- Passes the drive to the output wheel of a model-car servo, so it carries the train's highest tooth force: 36 N at stall, at up to 760 rpm unloaded.
- Runs on a hardened pin of 0.990 to 0.992 mm. It rests on another gear's flat top at height 0; a bush flange of Ø2.4 faces it at 3.2.
- Driven by a 13-tooth pinion, module 0.2, shift +0.4, from -0.4 to 1.35; reduction 42:13.
- Drives a 33-tooth wheel, module 0.25, shift -0.4, from 1.5 to 3.05; reduction 3:1.
- Both mates share an axis 5.5 mm from the pin.
- Above 1.55 the housing closes in to a radius of 2.1 round the pin.
- Greased, unsealed against fine dust.
- Yearly need 5,000; teeth under module 0.3 can't be cut in-house.

At 36 N over a 1.55 mm face, the small pinion's teeth see about 36 / (1.55 x 0.25 x 0.3) = 310 MPa, so this gear is hardened 42CrMo4. Wheel and pinion are one metal injection moulding, because the teeth are too fine to cut here and a press joint would have to carry the torque.

The pinion has 11 teeth. A shift of +0.4 keeps them from being undercut, which at this number takes about +0.35. Between its tooth root and the bore 0.66 mm of steel remains.

The 42-tooth wheel has a 1 mm face, which leaves 0.5 to the output wheel above. It is cored down to a 0.45 mm web so that it sinters evenly.

The whole gear is 3.05 mm high, for 0.15 of end play. The bore is broached, then gauged after hardening to +0.016 / -0.006. On the given pin that leaves a play of 0.002 to 0.026 mm.

The model, in CadQuery:

```python
"""Gear 3."""

import math
import cadquery as cq

CEILING_Z = 18.65
POST_Z = 13.9
LEAD_IN = 0.3
SLIM_LEAD_IN = LEAD_IN * math.tan(math.radians(30))  # width of a lead-in in a thin wall
MESHES = [(0.15, 11, 44, 0.4), (0.2, 10, 45, 0.4), (0.2, 13, 42, 0.4), (0.25, 11, 33, 0.4)]
PRESSURE_ANGLE, BACKLASH = 20, (0.03, 0.03, 0.025, 0.025)  # of each mesh, taken off the wheel's teeth
PIN_D = 1
PIVOT_D = 1.2
PIN_BUSH, OUT_BUSH = (PIN_D, 2, 1.2, 2.4, 0.2), (PIVOT_D, 2.5, 1.8, 3, 0.4)
PIN_BUSH_Z, THRUST_Z = CEILING_Z - PIN_BUSH[4], POST_Z + OUT_BUSH[4]  # faces of their flanges, which the gears run on
END_PLAY = 0.15
NEST_DEPTH = 0.2  # gear 2 nests over the bush's flange
FACES, WHEEL_GAP = {1: 0.6, 2: 0.75, 3: 1}, 0.4  # the gaps between the wheels take their end play and tilt
WEB_T, TOOTH_RIM, HUB_LAND = 0.45, 0.5, 0.35  # the wheels are cored down to a web
GEAR_2_Z = THRUST_Z - NEST_DEPTH
GEAR_3_Z = GEAR_2_Z + FACES[2] + WHEEL_GAP


def polar(r, degrees):
    return r * math.cos(math.radians(degrees)), r * math.sin(math.radians(degrees))


def tip_diameter(module, teeth, shift):
    return module * (teeth + 2 + 2 * shift)


def root_diameter(module, teeth, shift):
    return module * (teeth - 2.5 + 2 * shift)


def toothed(workplane, module, teeth, shift, thinner=0.0):
    """Involute teeth, 2.25 modules deep, with round roots and a tooth on +x. Each flank is the arc through three of its points."""
    alpha, pitch_r = math.radians(PRESSURE_ANGLE), module * teeth / 2
    base_r, root_r = pitch_r * math.cos(alpha), root_diameter(module, teeth, shift) / 2
    foot_r, tip_r = max(base_r, root_r + module / 4), tip_diameter(module, teeth, shift) / 2
    mid_r = (foot_r + tip_r) / 2
    thickness = module * (math.pi / 2 + 2 * shift * math.tan(alpha)) - thinner

    def half_tooth(r):
        roll = math.acos(min(base_r / r, 1))
        return math.degrees(thickness / (2 * pitch_r) + math.tan(alpha) - alpha - math.tan(roll) + roll)

    pitch = 360 / teeth
    foot, mid, tip = half_tooth(foot_r), half_tooth(mid_r), half_tooth(tip_r)
    outline = workplane.moveTo(*polar(foot_r, -foot))
    for k in range(teeth):
        a = k * pitch
        outline = (
            outline.threePointArc(polar(mid_r, a - mid), polar(tip_r, a - tip))
            .threePointArc(polar(tip_r, a), polar(tip_r, a + tip))
            .threePointArc(polar(mid_r, a + mid), polar(foot_r, a + foot))
            .threePointArc(polar(root_r, a + pitch / 2), polar(foot_r, a + pitch - foot))
        )
    return outline.close()


def pinion_teeth(mesh):
    module, teeth, _, shift = MESHES[mesh]
    return module, teeth, shift


def wheel_teeth(mesh):
    module, _, teeth, shift = MESHES[mesh]
    return module, teeth, -shift


n = 3

bore, height, face = PIN_D, PIN_BUSH_Z - END_PLAY - GEAR_3_Z, FACES[n]
wheel, pinion = wheel_teeth(n - 1), pinion_teeth(n)

# the ring cored out of the wheel, with 20 degrees of draft
rim_r = root_diameter(*wheel) / 2 - TOOTH_RIM
hub_r = tip_diameter(*pinion) / 2 + HUB_LAND
draft = (face - WEB_T) * math.tan(math.radians(20))
coring = (
    cq.Workplane("XZ")
    .polyline([(hub_r, face), (hub_r + draft, WEB_T), (rim_r - draft, WEB_T), (rim_r, face)])
    .close()
    .revolve(360, (0, 0), (0, 1))
)

# the bore, and the lead-in for the pin under it
core = (
    cq.Workplane("XZ")
    .polyline([(0, 0), (bore / 2 + SLIM_LEAD_IN, 0), (bore / 2, LEAD_IN), (bore / 2, height), (0, height)])
    .close()
    .revolve(360, (0, 0), (0, 1))
)

result = (
    toothed(cq.Workplane("XY"), *wheel, BACKLASH[n - 1])
    .extrude(face)
    .cut(coring)
    .union(toothed(cq.Workplane("XY", origin=(0, 0, face)), *pinion).extrude(height - face))
    .cut(core)
)
```
